A tiny brushless motor drives a servo's gear train through this pinion. Heights are from the foot of the flat on the motor's shaft.
- Shaft: 0.8 mm, with a flat 0.1 mm deep that runs from 0 to 1.6, its end.
- It drives a 39-tooth steel wheel, module 0.15, 20°, shifted in by 0.35 module, 3.75 mm away. The wheel's face spans 0.6 to 1.3.
- The motor goes in with its pinion already on, through a 2.4 mm hole that is closed at 1.75.
- 42,500 rpm unloaded at 7.4 V, and about 3.4 mN m when stalled, reversing constantly.
- The maker's gear hobs begin at module 0.3.

Centre distance and module leave 11 teeth: 2 × 3.75/0.15 - 39. So few teeth would be undercut and weak, so they are shifted out by 0.35 module, which matches the wheel. Over the tips the pinion measures 2.04 mm and passes the hole with 0.18 mm a side.

Hobs for this module are not to hand, so it is metal injection moulded in case-hardening steel and hardened. Moulding also forms the flat in the bore at no extra work.

The bore is 0.03 mm larger than the shaft, a gap for retaining compound. A press fit would strain a rim that is only 0.26 mm thick under the teeth. The flat carries the torque. A cone at the lower end guides the pinion onto the shaft.

It is 1.6 mm long, the whole flat, so it covers the wheel's face with room at both ends.

CAD program (build123d, mm):

```python
"""Motor pinion."""

from math import acos, atan2, cos, degrees, pi, radians, sin, sqrt, tan
from build123d import *

LENGTH = 27.2
PRESSURE_ANGLE, SHIFT, TIP_CUT, ROOT_RISE = 20, 0.35, 0.05, 0.55  # in modules: pinions are shifted out and topped, wheels shifted in; height of the round root
MESH_1 = (0.15, 11, 39, 0.04)
MESH_2 = (0.2, 11, 38, 0.03)
MESH_3 = (0.2, 11, 38, 0.02)
MESH_4 = (0.25, 11, 31, 0.02)
MESH_5 = (0.3, 11, 32, 0.025)
MESHES = (MESH_1, MESH_2, MESH_3, MESH_4, MESH_5)
ROOT_ROOMS = (0.02, 0, 0.01, 0.01, 0.01)  # the round root of each mesh's pinion lies so much deeper, clear of the wheel's tips
SPANS = [module * (pinion + wheel) / 2 for module, pinion, wheel, _ in MESHES]
OUTPUT_Y = LENGTH / 2 - 6.0
MAIN_PIN_X, CENTRE_PIN_X = 1.0, -1.15  # the pins stand in a zigzag, which makes room for larger gears
OUTPUT_AT = Vector(0, OUTPUT_Y)
MAIN_PIN_AT = Vector(MAIN_PIN_X, OUTPUT_Y - sqrt(SPANS[4] ** 2 - MAIN_PIN_X ** 2))
CENTRE_PIN_AT = Vector(CENTRE_PIN_X, MAIN_PIN_AT.Y - sqrt(SPANS[3] ** 2 - (MAIN_PIN_X - CENTRE_PIN_X) ** 2))
MOTOR_Y = CENTRE_PIN_AT.Y - sqrt(SPANS[0] ** 2 - CENTRE_PIN_X ** 2)
MOTOR_AT = Vector(0, MOTOR_Y)
END_PIN_AT = CENTRE_PIN_AT + (MOTOR_AT - CENTRE_PIN_AT).normalized() * SPANS[1]
AXES = (MOTOR_AT, CENTRE_PIN_AT, END_PIN_AT, CENTRE_PIN_AT, MAIN_PIN_AT, OUTPUT_AT)  # in the order of the drive
BORE_LEAD = 0.1
PINION_LENGTH = 1.6
SHAFT_FLAT = 0.1
BOND_GAP = 0.03
MOTOR_SHAFT_D = 0.8
ON_FLOOR = (Align.CENTER, Align.CENTER, Align.MIN)
SIDES = (-1, 1)


def level(z):
    return Plane.XY.offset(z)


def heading(start, end):
    """The angle from +x at which one axis is seen from another."""
    return degrees(atan2(end.Y - start.Y, end.X - start.X))


def toothed(z, module, teeth, shift, first, thinner=0.0, shorter=0.0, deeper=0.0):
    """Involute teeth with a full round root in each gap, the first of them so many degrees from +x."""
    pitch_r, pressure = module * teeth / 2, radians(PRESSURE_ANGLE)
    base_r, root_r, tip_r = pitch_r * cos(pressure), pitch_r + module * (shift - 1.25) - deeper, pitch_r + module * (shift + 1 - shorter)
    half = (module * (pi / 2 + 2 * shift * tan(pressure)) - thinner) / (2 * pitch_r) + tan(pressure) - pressure
    start_r = max(base_r, root_r + ROOT_RISE * module)
    radii = [start_r + (tip_r - start_r) * share for share in (0, 0.05, 0.25, 0.6, 1)]
    flank = [(r, half - tan(acos(base_r / r)) + acos(base_r / r)) for r in radii]
    foot, land = flank[0][1], flank[-1][1]
    with BuildSketch(level(z)) as outline:
        with BuildLine():
            for k in range(teeth):
                def at(r, turn):
                    whole = radians(first) + 2 * pi * k / teeth + turn
                    return r * cos(whole), r * sin(whole)
                for side in SIDES:
                    Spline(*[at(r, side * turn) for r, turn in flank])
                ThreePointArc(at(tip_r, -land), at(tip_r, 0), at(tip_r, land))
                ThreePointArc(at(start_r, foot), at(root_r, pi / teeth), at(start_r, 2 * pi / teeth - foot))
        make_face()
    return outline.sketch


def pinion_teeth(z, n):
    """The pinion of mesh n, with a tooth toward its wheel."""
    module, teeth, _, _ = MESHES[n - 1]
    return toothed(z, module, teeth, SHIFT, heading(AXES[n - 1], AXES[n]), shorter=TIP_CUT, deeper=ROOT_ROOMS[n - 1])


def shaft_end(z, play):
    """Section of the motor's shaft at its flat."""
    with BuildSketch(level(z)) as outline:
        Circle((MOTOR_SHAFT_D + play) / 2)
        with Locations(((MOTOR_SHAFT_D + play) / 2 - SHAFT_FLAT, 0)):
            Rectangle(MOTOR_SHAFT_D, MOTOR_SHAFT_D, align=(Align.MIN, Align.CENTER), mode=Mode.SUBTRACT)
    return outline.sketch


with BuildPart() as pinion:
    extrude(pinion_teeth(0, 1), PINION_LENGTH)
    extrude(shaft_end(0, BOND_GAP), PINION_LENGTH, mode=Mode.SUBTRACT)
    Cone(MOTOR_SHAFT_D / 2 + BORE_LEAD, MOTOR_SHAFT_D / 2 - 1.5 * SHAFT_FLAT, 2.5 * BORE_LEAD, align=ON_FLOOR, mode=Mode.SUBTRACT)

result = pinion.part
```
